A plastic drive wheel must be driven by a steel axle without the nut's clamping force creeping away in the plastic. Design the piece between them. Datum: the axle's shoulder; mm, outward positive.

- Axle: stainless steel, 10 across up to the shoulder, then M6. A 3 x 20 cross pin at -7.
- Wheel: a hexagonal socket, 19.16 across flats at its mouth at -10, narrowing by 1.5 degrees toward a web from +2.75 to +6.25. The web has a 12.15 hole, chamfered at 45 degrees to 13.3 across at +2.75. Two of the socket's corners line up with the pin.
- Washer 18 across and M6 lock nut outside the web.
- The seal's housing ends at -11.4 and stands still.
- Torque 5 N m either way; wet, with fertiliser.
- 80,000 a year.

The clamping force has to run through metal only: nut, washer, this hub, axle shoulder. So the hub gets a 12 mm nose that passes through the wheel's web and ends at +6.5, 0.25 mm beyond it. The washer seats on the nose and merely keeps the wheel from coming off.

Behind the nose is a hexagon, 19 mm across flats and 12.75 mm long, with the socket's own 1.5 degree taper. That taper is also the draft that die casting wants. I cast it in aluminium AlSi12(Fe) with at most 0.1% copper and finish only the bore, to 10.05 mm. The more common A380 holds 3 to 4% copper and, wet with fertiliser, corrodes when bare against the stainless axle, which can seize the hub or eat its seat and loosen the nut. Even the low-copper alloy is less noble than the axle. So the hub is passivated after boring, with a chromium(III) film under 1 µm thick that leaves the bore its size, and the bore, slot and clamped faces get waterproof grease at assembly, which keeps the water out.

A slot across the back takes the cross pin, which lies along the hexagon's corners and so stays within its outline. The slot is 0.3 mm deeper than the pin needs, so the hub always reaches the shoulder first. At 5 N m each end of the pin presses with 333 N on about 5 x 3 mm, 22 MPa, a sixth of the 130 MPa at which the alloy yields. The back clears the seal's housing by 1.4 mm.

The part in build123d (millimetres):

```python
"""Wheel hub, die-cast in low-copper AlSi12(Fe) and passivated after boring. The nut clamps it on the axle's shoulder, and its nose keeps that load off the wheel's web, which lies on z = 0. The axle's shoulder is at z = -2.75."""

import math
from build123d import *

WHEEL_X = 149.5
MOTOR_FACE = 88
AXLE_D = 10
AXLE_THREAD = 6
AXLE_STEP = 57
PIN_D = 3
PIN_Z = (13, 50)
WHEEL_Z = WHEEL_X - MOTOR_FACE
WHEEL_WALL = 3.5
WHEEL_SEAT = WHEEL_Z - WHEEL_WALL / 2
NOSE_LONG = WHEEL_WALL + 0.25  # the hub's nose stands proud of the wheel's web, so the washer always seats on metal
WHEEL_HEX, WHEEL_HEX_LONG, WHEEL_HEX_DRAFT, WHEEL_NOSE, WHEEL_HUB_BORE = 19, 12.75, 1.5, 12, AXLE_D + 0.05


def tan(degrees):
    return math.tan(math.radians(degrees))


def polar(radius, degrees, x=0, y=0):
    return x + radius * math.cos(math.radians(degrees)), y + radius * math.sin(math.radians(degrees))


def inset(corners, by):
    """The outline moved inward, by one distance or by one for each side."""
    n = len(corners)
    by = by if isinstance(by, list) else [by] * n
    turn = math.copysign(1, sum(a[0] * b[1] - a[1] * b[0] for a, b in zip(corners, corners[1:] + corners[:1])))
    ways = [Vector(b[0] - a[0], b[1] - a[1]).normalized() for a, b in zip(corners, corners[1:] + corners[:1])]
    out = []
    for k, (x, y, r) in enumerate(corners):
        u, v = ways[k - 1], ways[k]
        bend = u.cross(v).Z
        move = (v * by[k - 1] - u * by[k]) * (turn / bend) if abs(bend) > 1e-9 else Vector(-v.Y, v.X) * turn * by[k]
        out.append((x + move.X, y + move.Y, r and max(r - math.copysign(1, bend) * turn * (by[k - 1] + by[k]) / 2, 0.4)))
    return out


def rounded(corners, place, blend=False):
    """A closed wire through the corners, each with its radius; with blend, the number is the length of a soft blend."""
    points, runs = [place(x, y) for x, y, _ in corners], []
    for k, p in enumerate(points):
        u, v, r = (points[k - 1] - p).normalized(), (points[(k + 1) % len(points)] - p).normalized(), corners[k][2]
        half = math.radians(u.get_angle(v)) / 2
        back = r if blend or not r else r / math.tan(half)
        a, b = p + u * back, p + v * back
        runs.append((a, b, r and (Edge.make_bezier(a, p, b) if blend else Edge.make_three_point_arc(a, p + (u + v).normalized() * (r / math.sin(half) - r), b))))
    edges = []
    for (_, end, curve), (start, _, _) in zip(runs, runs[1:] + runs[:1]):
        edges += [curve] * bool(curve) + [Edge.make_line(end, start)] * ((end - start).length > 1e-6)
    return Wire(edges)


def level(corners, z, on=Plane.XY):
    return rounded(corners, lambda x, y: on.from_local_coords((x, y, z)))


FRONT = Plane.XZ  # outlines in x and z, heights along -y
CUT = Mode.SUBTRACT


class Prism(BasePartObject):
    """An outline at height z0, extruded to z1; it narrows that way by the draft."""

    def __init__(self, corners, z0, z1, draft=1.0, on=Plane.XY, mode=Mode.ADD):
        if draft:
            solid = Solid.make_loft([level(corners, z0, on), level(inset(corners, abs(z1 - z0) * tan(draft)), z1, on)], ruled=True)
        else:
            solid = Solid.extrude(Face(level(corners, z0, on)), on.z_dir * (z1 - z0))
        super().__init__(solid, mode=mode)


def hexagon(flats, radius=0.5):
    return [(*polar(flats / math.sqrt(3), 60 * k), radius) for k in range(6)]


class Turned(BasePartObject):
    """A section of corners (radius, z) or (radius, z, fillet), revolved about z."""

    def __init__(self, *corners, mode=Mode.ADD):
        super().__init__(Solid.revolve(Face(level([(*p, 0)[:3] for p in corners], 0, FRONT)), 360, Axis.Z), mode=mode)


def pin_slot(z, mouth, floor, long, draft, mode=CUT):
    """A slot along y with play for a cross pin at height z; it widens toward its mouth."""
    half = lambda at: PIN_D / 2 + 0.04 + math.copysign(1, mouth - z) * (at - z) * tan(draft)
    Prism([(-half(mouth), mouth, 0), (half(mouth), mouth, 0), (half(floor), floor, 0), (-half(floor), floor, 0)], -long / 2, long / 2, 0, FRONT, mode)


def wheel_hexagon(more):
    """At the hub's back, with corners on the cross pin."""
    return [(y, x, r) for x, y, r in hexagon(WHEEL_HEX + 2 * more, 1 + more)]


def hub_slot(mode=CUT):
    pin = PIN_Z[1] - WHEEL_SEAT
    pin_slot(pin, -WHEEL_HEX_LONG, pin + PIN_D / 2 + 0.3, 2 * WHEEL_HEX, 4, mode)


back, bore, step = -WHEEL_HEX_LONG, WHEEL_HUB_BORE / 2, AXLE_STEP - WHEEL_SEAT
with BuildPart() as hub:
    Prism(wheel_hexagon(0), back, 0, WHEEL_HEX_DRAFT)
    Turned((0, 0), (WHEEL_NOSE / 2 + 1, -0.2), (WHEEL_NOSE / 2 + 1, 0), (WHEEL_NOSE / 2, 0, 0.5), (WHEEL_NOSE / 2 - 0.2, NOSE_LONG), (0, NOSE_LONG))
    Turned((0, back), (bore + 0.6, back), (bore, back + 0.6), (bore, step), (AXLE_THREAD / 2 + 0.5, step), (AXLE_THREAD / 2 + 0.1, NOSE_LONG), (0, NOSE_LONG), mode=CUT)
    hub_slot()

result = hub.part
```
